- The five push keys on a robot's wrist, pressed by students' fingers, sometimes wet. No water may get past them (IP54).
- Datum: inner face of the plastic lid, z inward. The lid is 2.5 mm thick.
- Lid: five round holes on a 35 mm circle, 10.6 mm wide inside and 10.4 outside. Two bosses, 5 mm across at the board and 5.2 at the lid, stand inward at 6 mm either side of the centre.
- Circuit board: 51 mm across, screwed to the bosses, face at z = 4.8. Under each key a switch stands 1.8 mm high.
- Flat room inside the lid: 55 mm across.
- Keys must be found by touch. 0 to 45 °C.
- 500 a year.

Five loose keys would need five seals. One silicone mat is keys, springs and seal together, and pressing it in a simple two-part mould suits 500 a year.

The mat is 51 mm across and 2.7 mm thick. Its keys pass through the lid with about 0.3 mm of air all round and stand 0.8 mm proud, enough for a finger to find. They taper slightly and have 0.6 mm rounded edges, so they leave the mould and don't catch in the holes.

For the seal, a rim runs round the underside. Mat and rim together are 5.5 mm high, but the board leaves 4.8. So the board squeezes the rim by 0.7 mm and presses the mat against the lid. Two 4.5 mm holes grip the bosses all round and keep the keys in line. They must seal too, as water that runs in past a key can cross the top of the mat to the bosses. Holes of 5 mm would be at most 0.2 mm too small there, no more than moulding may vary, and could let it through to the board. These are at least 0.5 mm too small. Inside the rim, the mat's underside is hollowed by 0.3 mm. At a full 3 mm it would lie right on the switches, with no gap, and a mat moulded slightly thick could press them by itself. A pressed key closes this gap first, and still stands 0.5 mm proud when it meets its switch.

The part in build123d (millimetres):

```python
"""Key mat. Here z = 0 is the top of the switches and z points outward; the lid's inner face is at z = 3."""

import math
from functools import cache
from build123d import *

CAP_WALL = 2.5
BOSS_D = 5
BOSS_GRIP = 0.5  # the mat's holes are so much smaller than the bosses, and seal round them
MAT_RIM = 1.4
MAT_SQUEEZE = 0.7
MAT_HOLLOW = 0.3  # air over the switches, taken from the mat's thickness
KEYS, KEY_R, KEY_D, MAT_R, MAT_T, KEY_BOSS_Y, SWITCH_H = 5, 17.5, 10, 25.5, 3, 6, 1.8
UP, DOWN = (Align.CENTER, Align.CENTER, Align.MIN), (Align.CENTER, Align.CENTER, Align.MAX)
CUT = Mode.SUBTRACT


def chamfered(profile):
    """The corners of a closed profile; a third number chamfers that corner."""
    points = []
    for before, corner, after in zip([profile[-1], *profile], profile, [*profile[1:], profile[0]]):
        if len(corner) == 2:
            points.append(corner)
            continue
        for other in (before, after):
            share = corner[2] / math.dist(corner[:2], other[:2])
            points.append(tuple(c + (o - c) * share for c, o in zip(corner[:2], other)))
    return points


def section(profile, plane=Plane.XZ):
    with BuildSketch(plane) as sketch:
        with BuildLine():
            Polyline(*chamfered(profile), close=True)
        make_face()
    return sketch.sketch


def facing_up(points):
    return [Pos(*p) for p in points]


def drill(places, d, depth):
    with Locations(*places):
        Cylinder(d / 2, depth, align=DOWN, mode=CUT)


@cache
def make_key_mat():
    with BuildPart() as mat:
        foot = -SWITCH_H - MAT_SQUEEZE  # the board presses the rim, which seals the mat to the lid
        revolve(section([(0, MAT_HOLLOW), (MAT_R - MAT_RIM - 0.4, MAT_HOLLOW), (MAT_R - MAT_RIM - 0.2, foot), (MAT_R - 0.2, foot), (MAT_R, 0), (MAT_R, MAT_T), (0, MAT_T)]), Axis.Z)
        with Locations((0, 0, MAT_HOLLOW)):  # the keys stay clear of the switches too
            with PolarLocations(KEY_R, KEYS):
                Cone(KEY_D / 2 + 0.15, KEY_D / 2 - 0.1, MAT_T + CAP_WALL + 0.8 - MAT_HOLLOW, align=UP)
        fillet(mat.edges().group_by(Axis.Z)[-1], 0.6)
        drill(facing_up((0, y, MAT_T) for y in (-KEY_BOSS_Y, KEY_BOSS_Y)), BOSS_D - BOSS_GRIP, MAT_T)
    return mat.part


result = make_key_mat()
```
